- Fixed foot of a bottle-top pump: it screws to a bottle adapter, and the pump turns on it through 360°. Heights z are from the adapter's top face.
- Adapter: flat face 48.8 mm across; male thread 30 × 3, 15.5 mm high, with a 23 mm bore that must stay open.
- Pump housing: 53 mm outside. Its floor is 2.5 mm thick with a 36.3 mm hole, underside at z 30.5.
- Retaining nut above that floor: thread 34 × 1.5, 8 mm high.
- Valve block: underside at z 43. Its 28.4 mm stem reaches down to z 31 and carries an O-ring of 2 mm cord in a 25.4 mm groove at z 37.5, which must seal in the bottle's fumes.
- Users hold this part while screwing on the bottle, at up to 1.5 N m.
- Pump loads: 60 N up, 100 N down.
- Acid drips, 121 °C steam.
- Quantity: 5,000 a year.

Three joints sit on one axis here: a screw to the adapter, a bearing for the housing and a seal on the stem. One PP injection moulding keeps them in line.

- **Bearing:** a 36 mm journal rises 2.8 mm from the deck. The nut tightens on its shoulder and leaves the 2.5 mm floor 0.3 mm of play.
- **Neck:** 60 N on the section between the 34 mm thread's root and the bore, about 156 mm², is 0.4 MPa.
- **Seal bore:** 28.9 mm at the O-ring, which squeezes the 2 mm cord by about 0.27 mm. The mouth opens to 30.2 mm, so the ring enters without being cut.
- **Hollow underside:** a 2.5 mm web joins the threaded hub, an inner ring and the outer skirt. This avoids one thick lump that would sink. The inner ring ends 0.3 mm above the adapter, so it lands there if the pump is pushed over.
- **Grip:** 1.5 N m at 32 mm radius is 47 N at the fingers, so the skirt has 24 flutes.

The part in OpenSCAD (millimetres):

```openscad
// Base.

$fn = 144;

PLAY = 0.3;
BOTTLE_H = 176;
CAP_TOP = 3;
MOUNT_D = 30;
MOUNT_L = 16;
BASE_Z = BOTTLE_H + CAP_TOP;
BODY_Z = 209.5;
MANIFOLD_Z = 222;
BASE_D = 64.5;
BASE_RIM = 5;
BASE_H = 37.5;
BASE_TAPER = 3;
BASE_FLUTES = 24;
FOOT_D = 48.5;
JOURNAL_D = 36;
SWIVEL_THREAD = 34;
BODY_D = 53;
BODY_FLOOR = 2.5;
STEM_D = 28.4;

r = BASE_D / 2;
deck = BODY_Z - BASE_Z;
neck = MANIFOLD_Z - 1 - BASE_Z;
web = deck - 2.5;
journal = deck + BODY_FLOOR + PLAY;
foot = FOOT_D / 2;
hub = MOUNT_D / 2;

function xy(c) = [c[0], c[1]];
function unit(v) = v / norm(v);

// Arc in the outer corner p between its neighbours a and b, counterclockwise.
function arc(a, p, b, radius, steps = 10) =
    let (u = unit(a - p),
         v = unit(b - p),
         half = acos(u * v) / 2,
         centre = p + unit(u + v) * radius / sin(half),
         start = atan2(-u[1], -u[0]) - 90,
         sweep = 180 - 2 * half)
    [for (i = [0:steps])
        let (t = start + sweep * i / steps)
        centre + radius * [cos(t), sin(t)]];

// A face through corners [u, v], or [u, v, radius] where one is rounded.
module outline(corners) {
    n = len(corners);
    polygon([for (i = [0:n - 1])
        let (c = corners[i])
        each len(c) == 2
            ? [c]
            : arc(xy(corners[(i + n - 1) % n]), xy(c), xy(corners[(i + 1) % n]), c[2])]);
}

// Round grooves up a cone that narrows by taper from radius r at height z.
module flutes(count, r, z, length, taper, d, depth) {
    for (k = [0:count - 1])
        rotate([0, 0, 360 * (k + 0.5) / count])
            translate([r + d / 2 - depth, 0, z])
                rotate([0, -taper, 0])
                    cylinder(d = d, h = length / cos(taper), $fn = 96);
}

difference() {
    rotate_extrude()
        outline([
            [hub, 0],
            [hub + 2.7, 0],
            [hub + 3, web],
            [foot - 2.6, web],
            [foot - 2.3, 0.3],
            [foot - 0.1, 0.3, 2],
            [foot + 0.2, web],
            [r - 3.9, web],
            [r - 2.5, BASE_RIM],
            [r, BASE_RIM],
            [r - (BASE_H - 5 - BASE_RIM) * tan(BASE_TAPER), BASE_H - 5, 8],
            [r - 3.9, BASE_H],
            [BODY_D / 2 + 0.6, BASE_H],
            [BODY_D / 2 + 0.4, deck],
            [JOURNAL_D / 2, deck],
            [JOURNAL_D / 2, journal],
            [SWIVEL_THREAD / 2, journal],
            [SWIVEL_THREAD / 2, neck],
            [STEM_D / 2 + 0.9, neck],
            [STEM_D / 2 + 0.26, neck - 1.5],
            [STEM_D / 2 + 0.03, MOUNT_L],
            [hub, MOUNT_L]
        ]);
    flutes(BASE_FLUTES, r, BASE_RIM + 1.5, BASE_H, BASE_TAPER, 4, 0.65);
}
```
